Four motor leads, of 11, 7, 5 and 5 mm, leave a robot's cast elbow through a round opening of 42 mm. Please design the piece that closes this opening and holds the rubber grommet for the leads.

The opening lies in the middle of a milled pad, 71 mm across. The pad has three M4 threads on a 58 mm circle, the first at 30°. The grommet is bought: it snaps into a 38 mm hole, its groove takes a wall of 3 mm, and its rim is 44 mm across. The screws have button heads of 7.6 mm. The place sees welding dust and some spray, and the leads pull only lightly. We build 400 robots a year, with one such opening each.

This is a flat disc, so it is cut by laser from 3 mm aluminium sheet, the thickness the grommet's groove asks for. 5052 resists corrosion, and black powder coat covers it after tumbling has taken off the burrs.

The disc is 70 mm across. It stays just inside the 71 mm pad and covers the 42 mm opening by 14 mm all round, which is room for a bead of sealant. Outside the 4.5 mm screw holes 3.75 mm of metal is left. The screw heads clear the grommet's rim by 29 - 3.8 - 22 = 3.2 mm, so the grommet can be changed with the plate in place.

Nothing is bent or threaded, because the pad has the threads.

The model, in build123d:

```python
"""Gland plate."""

import math
from build123d import *

CLEAR = {3: 3.4, 4: 4.5, 5: 5.5, 6: 6.6, 8: 9, 10: 11, 12: 13.5, 16: 18}


def polar(r, angle, centre=(0, 0)):
    return centre[0] + r * math.cos(math.radians(angle)), centre[1] + r * math.sin(math.radians(angle))


def ring(d, count, start=0, centre=(0, 0), skip=()):
    return [polar(d / 2, start + 360 * k / count, centre) for k in range(count) if k not in skip]


def moved(points, by):
    return [(a + by[0], b + by[1]) for a, b in points]


GLAND_AT = (-88, 80)
GLAND_SCREWS = ring(58, 3, 30, GLAND_AT)
GLAND_THICK = 3
GLAND_HOLE = 38


def gland_plate_face():
    with BuildSketch() as sketch:
        Circle(35)
        Circle(GLAND_HOLE / 2, mode=Mode.SUBTRACT)
        with Locations(*moved(GLAND_SCREWS, (-GLAND_AT[0], -GLAND_AT[1]))):
            Circle(CLEAR[4] / 2, mode=Mode.SUBTRACT)
    return sketch.face()


with BuildPart() as part:
    extrude(gland_plate_face(), GLAND_THICK, dir=(0, 0, 1))

result = part.part
```
